Floor of a drone's battery box, 100 a year. Datum: its centre; x aft, y right, mm. The box is 260 square.

It rests on four saddles at (±111, ±104), each with M3 screws 13 either side along x. On top, two tracks carry a 10 kg pack: M3 at x ±25 and ±75, y ±110. Underneath, two payload rails hang on the same cross tubes as the saddles and must be kept upright: M4 at x ±25 and ±75, y ±55. They carry 25 kg, with up to 1 g sideways, 125 below their flanges.

A latch pin of 5 comes up at (-50, -101.2), with M3 at 14 either side along x. Wall blocks take M3 at (±118.5, ±118.5), (±65, ±118.5) and (0, ±118.5).

Flights are short of every gram. Rain runs through the box and must drain.

The loads follow lines, so the floor becomes a grid. The pack's weight runs along the tracks to the saddles, and the side edges stay solid there, 40 mm wide. The rails tip when the payload swings sideways, so a 16 mm cross band passes over each row of their screws and holds them upright.

A 16 mm band also stays along each rail, on top of its head, and ties the cross bands together. Everything else is cut away: fifteen windows with 8 mm corner radii take out 38% of the sheet and let water through. The fore and aft borders carry little and are 8 mm wide.

I choose 2 mm 7075, because thin bands in bending need a high strength. It is laser cut: all features are flat, and 100 a year pays for no die. Paint protects it from the wet.

Holes are 3.4 mm for M3 and 4.5 for M4. The latch pin gets 5.5 mm, so that the track above guides it and not this sheet.

CAD program (CadQuery, mm):

```python
"""Box floor."""

from itertools import product as pairs
import cadquery as cq

CLEAR = {3: 3.4, 4: 4.5, 5: 5.5, 6: 6.6}  # ISO 273, medium
LEG_X = 111
BOX = 260
PANEL_T = 2
CORNER_HOLE = 9.5
SADDLE_Y = 104
SADDLE_SCREW = 13
FLOOR_SCREWS, FLOOR_BAND = (-75, -25, 25, 75), 16  # rails are screwed to the cross bands, tracks to the side edges in line with them
RAIL_Y = 55
BATTERY = (236, 196, 100)
TRACK_SCREW_Y = 12
PLUNGER_AT = (50, 3.2)
PLUNGER_D = 5
PLUNGER_SCREW = 14
FOOT_BLOCKS = (-65, 0, 65)  # along each side wall
CORNER_AT = BOX / 2 - PANEL_T - CORNER_HOLE

QUARTERS = list(pairs((-1, 1), (-1, 1)))


def cover_blank():
    return (
        cq.Workplane("XY")
        .box(BOX, BOX, PANEL_T, centered=(True, True, False))
        .edges("|Z")
        .fillet(1)
        .faces(">Z")
        .workplane()
        .rarray(2 * CORNER_AT, 2 * CORNER_AT, 2, 2)
        .hole(CLEAR[3])
    )


FOOT_HOLES = list(pairs(FOOT_BLOCKS, (-CORNER_AT, CORNER_AT)))
SADDLE_HOLES = [(u * LEG_X + x, v * SADDLE_Y) for u, v in QUARTERS for x in (-SADDLE_SCREW, SADDLE_SCREW)]
TRACK_HOLES = [(x, v * (BATTERY[1] / 2 + TRACK_SCREW_Y)) for x, v in pairs(FLOOR_SCREWS, (-1, 1))]
RAIL_HOLES = [(x, v * RAIL_Y) for x, v in pairs(FLOOR_SCREWS, (-1, 1))]
PLUNGER_X, PLUNGER_Y = -PLUNGER_AT[0], -BATTERY[1] / 2 - PLUNGER_AT[1]
PLUNGER_HOLES = [(PLUNGER_X + x, PLUNGER_Y) for x in (-PLUNGER_SCREW, PLUNGER_SCREW)]


def make_box_floor():
    """A grid: its edges carry the battery's tracks from saddle to saddle, and its cross bands keep the rails upright"""
    along, across = (-BOX / 2, *FLOOR_SCREWS, BOX / 2), (-BATTERY[1] / 2, -RAIL_Y, RAIL_Y, BATTERY[1] / 2)
    floor = cover_blank()
    for (x0, x1), (y0, y1) in pairs(zip(along, along[1:]), zip(across, across[1:])):
        window = (
            cq.Workplane("XY")
            .center((x0 + x1) / 2, (y0 + y1) / 2)
            .rect(x1 - x0 - FLOOR_BAND, y1 - y0 - FLOOR_BAND)
            .extrude(PANEL_T)
            .edges("|Z")
            .fillet(8)
        )
        floor = floor.cut(window)
    for points, diameter in (
        (SADDLE_HOLES + TRACK_HOLES + PLUNGER_HOLES + FOOT_HOLES, CLEAR[3]),
        (RAIL_HOLES, CLEAR[4]),
        ([(PLUNGER_X, PLUNGER_Y)], CLEAR[PLUNGER_D]),
    ):
        floor = floor.faces(">Z").workplane(origin=(0, 0, PANEL_T)).pushPoints(points).hole(diameter)
    return floor


result = make_box_floor()
```
